Design the curved cover that spans a griddle hood's two end caps. Datum: the hood's lower edge, y = 0 at the griddle body's front edge, z up; mm.

- Caps: 584 over their outer faces, reaching in to x ±281. The skin fits under their flanges: front y -33.2, rear y 407.2, crown radius 1499 peaking at z 131 at the rear, upper corners 21 radius. Below z 5 the flanges' front corners curve inward, and the skin must stay clear of them. The joint is permanent.
- A ledge fixed inside the front wall ends at z 0 and must cover the cut edge.
- Handle: two M6 screws in the front wall at x ±130, z 25.
- The hood turns about y 386, z 31 and must stop at 100° on the griddle plate's upright back wall, whose outer face is at y 400. The stop takes 460 N. A drain 70 wide in the middle of that wall must stay clear.
- Light to lift; rain and cooking heat.
- 100,000 a year.

Lifting effort calls for thin sheet, so the skin is 0.8 mm DC01 steel. It is blanked, pressed to its curve, trimmed and pierced, then powder coated once the caps are welded on. At 579 mm wide it laps 8.6 mm under each cap's flange, which gives the spot welds their room.

The stop is pressed into the same piece. The rear edge turns outward through 100°, so at 100° of opening it lies flat on the upright wall instead of digging in with an edge. Two flanges, each 230 mm long, share the 460 N at 1 N per mm. The 90 mm gap between them clears the drain, and the outer ends stop at x ±275, clear of the caps. The notches that part the flanges start at y 406, just inside the wall's inner face, so that the wall ends square at z 52.7. Started at its outer face, y 407.2, they would leave a knife-edged lip of the bend, 2.1 mm deep, in the gap and beyond the outer ends.

In front, the skin ends 1.5 mm above the ledge's lower edge, which covers the cut. The last 9 mm at each end stop at z 5, clear of the caps' lower corners. The handle holes are 6.6 mm. The crown has a plain, slightly oval boss, 165 mm wide, 179 mm front to back and 1.5 mm high.

The part in FreeCAD (millimetres):

```python
"""Hood skin."""

import FreeCAD as App
import Part
from FreeCAD import Vector
from math import asin, cos, radians, sin, sqrt

M6_CLEAR = 6.6
PLATE_Y = (-19, 400)
HOOD_W = 584
HOOD_Y = (-34, 408)
HOOD_H = 132
HOOD_T = 0.8
CROWN_R, NOSE_R, TOE_R, CAP_FLANGE, CAP_R = 1500, 22, 5, 11, 1.6
STOP_R, STOP_L, STOP_NOTCH, STOP_PITCH = 3.2, 5, 90, 320  # the skin's rear flanges, which lie flat on the plate's back wall when it is open
BOSS_D, BOSS_RIM, BOSS_H = 170, 4, 1.5
PIVOT_Y = 386
PIVOT_Z = 31
HOOD_OPEN = 100
HOOD_TAIL = PIVOT_Z + 0.1 + (PLATE_Y[1] + STOP_R - PIVOT_Y - (HOOD_Y[1] - 2 * HOOD_T + STOP_R - PIVOT_Y) * cos(radians(HOOD_OPEN))) / sin(radians(HOOD_OPEN))  # where their bend starts
LEDGE_PROUD = 1.5
HANDLE_X = 130
HANDLE_Z = 25
SKIN_Y = HOOD_Y[0] + HOOD_T
SKIN_HALF = HOOD_W / 2 - HOOD_T - CAP_R


def curl(start, angle, t, r, leg, half):
    """A turned edge, from where its middle line leaves the wall, heading down; r is its outside radius."""
    y, z = start[0] + r - t / 2, start[1]

    def at(radius, turn):
        a = radians(180 + turn)
        return Vector(-half, y + radius * cos(a), z + radius * sin(a))

    along = Vector(0, leg * sin(radians(angle)), -leg * cos(radians(angle)))
    outer, inner = at(r, angle), at(r - t, angle)
    profile = Part.Wire([
        Part.Arc(at(r, 0), at(r, angle / 2), outer).toShape(),
        Part.LineSegment(outer, outer + along).toShape(),
        Part.LineSegment(outer + along, inner + along).toShape(),
        Part.LineSegment(inner + along, inner).toShape(),
        Part.Arc(inner, at(r - t, angle / 2), at(r - t, 0)).toShape(),
        Part.LineSegment(at(r - t, 0), at(r, 0)).toShape(),
    ])
    return Part.Face(profile).extrude(Vector(2 * half, 0, 0))


def hood_block(inset, half, low):
    """The hood's side outline, moved in by so much, across its width; its walls run straight down to low."""
    (front, back), crown = (HOOD_Y[0] + inset, HOOD_Y[1] - inset), CROWN_R - inset

    def top(y):
        return Vector(-half, y, HOOD_H - CROWN_R + sqrt(crown**2 - (y - HOOD_Y[1]) ** 2))

    front_foot, back_foot = Vector(-half, front, low), Vector(-half, back, low)
    outline = Part.Wire([
        Part.LineSegment(front_foot, back_foot).toShape(),
        Part.LineSegment(back_foot, top(back)).toShape(),
        Part.Arc(top(back), top((front + back) / 2), top(front)).toShape(),
        Part.LineSegment(top(front), front_foot).toShape(),
    ])
    block = Part.Face(outline).extrude(Vector(2 * half, 0, 0))
    top_edges = [e for e in block.Edges if e.BoundBox.XLength > half and e.BoundBox.ZMin > low + 1]
    return block.makeFillet(NOSE_R - inset, top_edges)


def hood_form(inset, half, low):
    """All that lies under one face of the skin, with the boss."""
    y = sum(HOOD_Y) / 2
    lean = asin((HOOD_Y[1] - y) / CROWN_R)
    out = Vector(0, -sin(lean), cos(lean))
    foot = Vector(0, HOOD_Y[1], HOOD_H - CROWN_R) + out * (CROWN_R - inset - 4)
    flare = 3 * BOSS_RIM / BOSS_H
    boss = Part.makeCone(BOSS_D / 2 + flare, BOSS_D / 2 - flare, 6, foot, out)
    boss = boss.common(hood_block(inset - BOSS_H, half, low))
    return hood_block(inset, half, low).fuse(boss).removeSplitter()


def skin_pressing(half, low, leg):
    """The skin before it is trimmed: down to low in front, and with a rear flange of that leg."""
    below_tail = Part.makeBox(2 * half, 10, HOOD_H, Vector(-half, HOOD_Y[1] - 5, HOOD_TAIL - HOOD_H))
    return (
        hood_form(HOOD_T, half, low)
        .cut(hood_form(2 * HOOD_T, half, low))
        .cut(below_tail)
        .fuse(curl((HOOD_Y[1] - 1.5 * HOOD_T, HOOD_TAIL), HOOD_OPEN, HOOD_T, STOP_R, leg, half))
        .removeSplitter()
    )


# clear of the caps and the drain; they start inside the wall, so that no lip of the bend stays
notches = [
    Part.makeBox(STOP_NOTCH, 20, 10, Vector(x - STOP_NOTCH / 2, HOOD_Y[1] - 2.5 * HOOD_T, HOOD_TAIL - 10))
    for x in (-STOP_PITCH, 0, STOP_PITCH)
]
# clear of the caps' corners
corners = [
    Part.makeBox(2 * CAP_FLANGE + 1, 10, HOOD_H, Vector(x - CAP_FLANGE - 0.5, SKIN_Y - 5, TOE_R - HOOD_H))
    for x in (-HOOD_W / 2, HOOD_W / 2)
]
handle_holes = [
    Part.makeCylinder(M6_CLEAR / 2, 4 * HOOD_T, Vector(x, SKIN_Y - 2 * HOOD_T, HANDLE_Z), Vector(0, 1, 0))
    for x in (-HANDLE_X, HANDLE_X)
]

result = skin_pressing(SKIN_HALF, LEDGE_PROUD, STOP_L).cut(notches + corners + handle_holes).removeSplitter()
Part.show(result)
```
